Wires enter and leave a robot joint over its circuit board, and must be held so that no pull reaches the plugs. Heights are from the board's top; x points to the side link, and the origin is the joint's axis.

- Two M2.5 standoffs under the 1.6 mm board, 35.5 mm from the axis at 45° and 225°; M2.5 × 16 screws, at least 3.5 mm in the thread.
- On the axis a turning tube ends at 6.5 mm. The joint encoder turns with it over the board, Ø34 up to 3.7 mm, and so does the encoder's nut, Ø21 up to 6.5 mm; nothing may touch them. Its rubber grommet, Ø14, tops at 7.5 mm and must not work its way out.
- A bundle of about Ø4.6 leaves the tube, coils at 15 mm radius, and is tied at x = −15, y = 0, running along y. Its plug needs an 8 mm opening.
- A second bundle rises upright at x = 36, y = 4 and is tied there.
- Ties are 2.5 mm wide and must not slide off.
- It must insulate.

PA6 insulates and takes a tight cable tie without cracking, and moulding gives all the small shapes at once.

The bracket is a bridge, 2 mm thick, on two legs 8.5 mm high. With the board, 12.1 mm is clamped, so 3.9 mm of each screw is in its standoff. The legs taper for the mould.

Over the axis an Ø8 eye lets the plug through. Its upper edge is rounded by 1.5 mm, because the wires bend over it. The ring round the eye passes 1 mm above the grommet and keeps it in.

The coiled bundle is tied to a tongue with a neck 3.5 mm long between two shoulders. The upright one is tied to a post at the end of an arm, under a 7 mm wide head. Arm and post are narrower than the head, so the mould's lower half can form the head's underside without a slide.

The part in CadQuery (millimetres):

```python
"""Cable bracket large. A bridge over the joint encoder. The bus from the tube coils over it and is tied in the neck of its tongue;
the bus from the branch is tied to the post on its arm, under the post's head."""

import math
import cadquery as cq

LEAD_IN = 0.5
BRACKET_LEG = 8.5
BRACKET_PLATE = 2
BRACKET_BAR = 5.5
BRACKET_ARM = 3.6
TIE_NECK, TIE_NOTCH, TIE_HEAD, TIE_TAPER = 3.5, 1.4, (2.4, 7, 1.5), 0.6  # a 2.5 mm cable tie lies in each neck, between two shoulders
TIE_POST = BRACKET_PLATE + TIE_NECK
STANDOFF_ANGLES = (45, 225)

EYE = 4  # of the cable bracket; the data plug passes it
COIL = 15  # of the bus's turn round the axis, over the bracket
BOARD = 39
BOARD_FLAT = 33
POSTS = BOARD - 3.5
TIE = (BOARD_FLAT + 3, 4)


def circle_of(r, angles):
    return [(r * math.cos(math.radians(a)), r * math.sin(math.radians(a))) for a in angles]


def tie_post_place(root):
    """Under the end of the bracket's arm, with its x toward the wires that come up from the branch."""
    wires = cq.Vector(*TIE, BRACKET_LEG)
    along = (wires - root).normalized()
    return cq.Plane(origin=wires - along * 4, xDir=along, normal=(0, 0, 1))


legs, width = circle_of(POSTS, STANDOFF_ANGLES), BRACKET_BAR + 0.5
root = cq.Vector(*legs[0], BRACKET_LEG)
post = tie_post_place(root)
arm = (post.origin - root).Length
plate = cq.Plane(origin=(0, 0, BRACKET_LEG))

tongue = (
    cq.Workplane(plate)
    .center(-COIL, -COIL)
    .rect(width, COIL + TIE_NECK / 2 + BRACKET_PLATE, centered=(True, False))
    .extrude(BRACKET_PLATE)
)
notches = (
    cq.Workplane(plate)
    .center(-COIL, 0)
    .rarray(width, 1, 2, 1)
    .rect(2 * TIE_NOTCH, TIE_NECK)
    .extrude(BRACKET_PLATE)
    .edges("|Z")
    .fillet(LEAD_IN)
)
bracket = (
    cq.Workplane(plate)
    .slot2D(2 * POSTS + width, width, STANDOFF_ANGLES[0])
    .extrude(BRACKET_PLATE)
    .union(cq.Workplane(plate).circle(EYE + 3.5).extrude(BRACKET_PLATE))
    .union(tongue)
    .cut(notches)
    .union(cq.Workplane(post).center(-arm / 2, 0).rect(arm, BRACKET_ARM).extrude(BRACKET_PLATE))
    .cut(cq.Workplane(plate).circle(EYE).extrude(BRACKET_PLATE))
    .edges(cq.selectors.NearestToPointSelector((0, 0, BRACKET_LEG + BRACKET_PLATE)))
    .fillet(1.5)  # the wires bend over this edge
)

tie_post = (
    cq.Workplane(post)
    .rect(TIE_HEAD[0] + TIE_TAPER, BRACKET_ARM)
    .workplane(offset=TIE_POST)
    .rect(TIE_HEAD[0], BRACKET_ARM + TIE_TAPER)
    .loft()
)
tie_head = cq.Workplane(post).workplane(offset=TIE_POST).box(*TIE_HEAD, centered=(True, True, False))
bracket = bracket.union(tie_post).union(tie_head)

leg = cq.Solid.makeCone(BRACKET_BAR / 2 - 0.15, BRACKET_BAR / 2, BRACKET_LEG)
bore = cq.Solid.makeCone(1.45, 1.35, BRACKET_LEG + BRACKET_PLATE)
for x, y in legs:
    bracket = bracket.union(cq.Workplane(obj=leg.translate(cq.Vector(x, y, 0))))
    bracket = bracket.cut(cq.Workplane(obj=bore.translate(cq.Vector(x, y, 0))))

result = bracket
```
